Fifteen cables and hoses climb through the hollow first axis of a robot. This part stands still round them and keeps the gearbox grease away.

Heights count from the underside of the fixed base's web:
- The web is 34 mm thick, with a 110 mm bore on the axis. Its underside is flat out to 330 mm diameter, and the part goes in from below.
- From 120 to 204 mm a gear with a 120 mm bore spins round the part at up to 610 rpm, without touching.
- From 211 to 223 mm a lip seal for a 110 mm shaft, held in the turret, turns on it at up to 100°/s.
- The turret's deck is at 238 mm, with a 116 mm opening. The part must end just above it.
- The lines fill a circle of 87 mm, and a 5 mm thick rubber edge guard goes into each end.

The gear and the seal limit the outside, and the lines with their edge guards limit the bore. That leaves a thin tube: 109.9 mm outside and 102 inside, with a wall just under 4 mm. It clears the spinning gear by 5 mm all round and leaves 92 mm inside the guards.

I turn it from C45, because the seal needs a round, smooth running surface and the web's bore has to centre the tube. An 8 mm flange of 156 diameter at the bottom seats against the web's underside. Liquid gasket between the two faces stops the grease that seeps down through the bore's 0.1 mm of play. Four M6 screws on a 140 circle hold it from below, where they can be reached without opening the gearbox.

The tube ends 242 mm above the web's underside, 4 above the deck. Its top 8 mm taper to 104.4 mm, to lead it into the seal. A lip seal for a 110 mm shaft needs an end about 5.5 mm smaller than the shaft. A 3 mm taper to 108 mm would make it only 1.9 smaller, and the rim could catch and cut the lip. The longer taper starts 11 mm above the seal, so the lip runs on the full diameter, and it leaves the tube a rim 1.2 mm wide. Blackening protects it.

The part in FreeCAD (millimetres):

```python
"""Cable tube, upright on its axis. Heights here count from the base's foot: the web's underside is at 230."""

import math
import FreeCAD as App
import Part
from FreeCAD import Vector


def polar(radius, angle, x=0, y=0):
    return x + radius * math.cos(math.radians(angle)), y + radius * math.sin(math.radians(angle))


def ring(d, count, first=None):
    first = 180 / count if first is None else first
    return tuple(polar(d / 2, first + 360 * k / count) for k in range(count))


CLEARANCE = {3: 3.4, 4: 4.5, 5: 5.5, 6: 6.6, 8: 9, 10: 11, 12: 13.5, 14: 15.5, 16: 17.5, 20: 22}  # ISO 273 medium

PILOT_PLAY = 0.04
WIDE_PILOT_PLAY = 0.1


def pilot(d):
    """The spigot that slides into a bore."""
    return d - (PILOT_PLAY if d <= 100 else WIDE_PILOT_PLAY)


CABLE_TUBE = (110, 102, 472)
SEAL_LEAD = (104.4, 8)  # end diameter and length of the taper that opens the seal's lip
CABLE_TUBE_SCREWS = (6, ring(140, 4), 222, 230)  # thread, points, head, face


def turned(profile):
    """Revolves (radius, station) points."""
    points = [Vector(r, 0, z) for r, z in profile]
    face = Part.Face(Part.makePolygon(points + points[:1]))
    return face.revolve(Vector(0, 0, 0), Vector(0, 0, 1), 360)


CABLE_TUBE_PROFILE = (
    (CABLE_TUBE[1] / 2, 222),
    (78, 222),
    (78, 230),
    (pilot(CABLE_TUBE[0]) / 2, 230),
    (pilot(CABLE_TUBE[0]) / 2, CABLE_TUBE[2] - SEAL_LEAD[1]),
    (SEAL_LEAD[0] / 2, CABLE_TUBE[2]),
    (CABLE_TUBE[1] / 2, CABLE_TUBE[2]),
)


def make_cable_tube():
    d, points, head, face = CABLE_TUBE_SCREWS
    holes = [Part.makeCylinder(CLEARANCE[d] / 2, face - head, Vector(x, y, head)) for x, y in points]
    return turned(CABLE_TUBE_PROFILE).cut(holes)


result = make_cable_tube()
Part.show(result)
```
